Two of these carry the belt that drives a small robot wheel from a shaft above it.

- Belt: 3GT profile, 3 mm pitch, 41 teeth, 6 mm wide. Its back lies 0.88 mm outside the pitch line.
- Shaft centres are fixed at 31.5 mm, and the ratio is 1:1. An idler presses on the belt's back and needs some slack to take up.
- Both shafts are hexagons, 7 mm across flats.
- The belt must be kept on, yet upper pulley and belt are laid in sideways as a set.
- The pocket round them is 22 mm wide. Along the shaft there are 8.8 mm for the upper pulley, which may float a little.
- Torque up to 0.77 N m, reversing; fine dust.
- The same part is wanted above and below. 200 a year.

The tooth count comes from the belt's length. Twenty teeth would need 2 x 31.5 + 20 x 3 = 123 mm, the belt's exact length, and leave the idler nothing to do. Nineteen need 120 mm and give it one tooth of slack.

To keep the belt on and still let it go in sideways, each pulley has one flange. The two face opposite ways and hold the belt between them. The flange is 21 mm across, 0.5 mm higher than the belt's back and 0.5 mm clear of the pocket on each side. It is 1 mm thick in an overall length of 8.3 mm, so the toothed part is 7.3 mm long and the 6 mm belt has room to settle as the upper pulley floats.

The blank is turned from 6061, the grooves are milled to the belt's tooth with 0.06 mm of play, and the 7.05 mm hexagon is broached. Between groove and hexagon corner 3.4 mm of metal remains, ample for 0.77 / 0.0091 = 85 N of belt pull.

The model, in build123d:

```python
"""Pulley. One flange only: the two pulleys face opposite ways and guide the belt between them."""

from math import acos, atan2, cos, degrees, hypot, pi, radians, sin, sqrt
from build123d import *

REX_AF = 7
HEX_PLAY, HEX_LEAD = 0.05, 0.5
BELT_PITCH = 3
BELT_CORD = 0.38
PULLEY_TEETH = 19
TOOTH_H, TOOTH_TIP_R, TOOTH_FLANK_R, TOOTH_OFFSET = 1.14, 0.85, 1.52, 0.61  # the 3GT tooth
TOOTH_RISE = sqrt((TOOTH_FLANK_R - TOOTH_TIP_R) ** 2 - TOOTH_OFFSET ** 2)
GROOVE_PLAY, GROOVE_TIP = 0.06, 0.3
PITCH_R = BELT_PITCH * PULLEY_TEETH / (2 * pi)
PULLEY_R = PITCH_R - BELT_CORD
PULLEY_L = 8.3
PULLEY_FLANGE_D = 21
PULLEY_FLANGE_T = 1


def polar(r, angle):
    return r * cos(radians(angle)), r * sin(radians(angle))


def chamfered(points):
    """The corners of a closed outline; a third number on a corner is its chamfer."""
    out = []
    for before, (r, z, *size), after in zip(points[-1:] + points[:-1], points, points[1:] + points[:1]):
        for other in (before, after) if size else ():
            run = hypot(other[0] - r, other[1] - z)
            out.append((r + (other[0] - r) * size[0] / run, z + (other[1] - z) * size[0] / run))
        out += [] if size else [(r, z)]
    return out


def half_section(points):
    with BuildSketch(Plane.XZ) as sketch:
        with BuildLine():
            Polyline(*chamfered(points), close=True)
        make_face()
    return sketch.sketch


def hexagon(across_flats, at=Plane.XY):
    """Corners on x, flats on y."""
    with BuildSketch(at) as sketch:
        RegularPolygon(across_flats / 2, 6, major_radius=False)
    return sketch.sketch


PULLEY_SECTION = [(REX_AF / 2, 0, HEX_LEAD), (PULLEY_FLANGE_D / 2, 0, 0.2), (PULLEY_FLANGE_D / 2, PULLEY_FLANGE_T), (REX_AF / 2, PULLEY_FLANGE_T)]


def pulley_groove(turn, grown=0):
    """One groove is the belt's tooth with play all round: the six ends of its five arcs (tip round, flank, root, flank, tip round), and their centres."""
    root_r, flank_r = TOOTH_TIP_R + GROOVE_PLAY, TOOTH_FLANK_R + GROOVE_PLAY
    root = Vector(PULLEY_R - TOOTH_H + TOOTH_TIP_R, 0)
    flank = root + Vector(TOOTH_RISE, TOOTH_OFFSET)
    out, apart = PULLEY_R - GROOVE_TIP, flank_r + GROOVE_TIP
    tip = Vector(polar(out, degrees(atan2(flank.Y, flank.X) - acos((out ** 2 + flank.length ** 2 - apart ** 2) / (2 * out * flank.length)))))
    ends = [tip.normalized() * (PULLEY_R + grown), flank + (tip - flank).normalized() * (flank_r - grown), root + (root - flank).normalized() * (root_r - grown)]

    def both_sides(half, middle=()):
        points = [*half, *middle, *[Vector(p.X, -p.Y) for p in reversed(half)]]
        return [polar(p.length, turn + degrees(atan2(p.Y, p.X))) for p in points]

    return both_sides(ends), both_sides([tip, flank], [root])


step, root_r, flank_r = 360 / PULLEY_TEETH, TOOTH_TIP_R + GROOVE_PLAY, TOOTH_FLANK_R + GROOVE_PLAY
with BuildPart() as pulley:
    revolve(half_section(PULLEY_SECTION), Axis.Z)
    with BuildSketch(Plane.XY.offset(PULLEY_FLANGE_T)):
        with BuildLine():
            for k in range(PULLEY_TEETH):
                ends = pulley_groove(k * step)[0] + pulley_groove((k + 1) * step)[0][:1]
                for start, end, radius in zip(ends, ends[1:], (-GROOVE_TIP, flank_r, root_r, flank_r, -GROOVE_TIP, -PULLEY_R)):
                    RadiusArc(start, end, radius)
        make_face()
    extrude(amount=PULLEY_L - PULLEY_FLANGE_T, dir=(0, 0, 1))
    with Locations((0, 0, PULLEY_L)):
        CounterSinkHole(REX_AF / 2, REX_AF / 2 + HEX_LEAD, counter_sink_angle=90)
    extrude(hexagon(REX_AF + HEX_PLAY), PULLEY_L, mode=Mode.SUBTRACT)

result = pulley.part
```
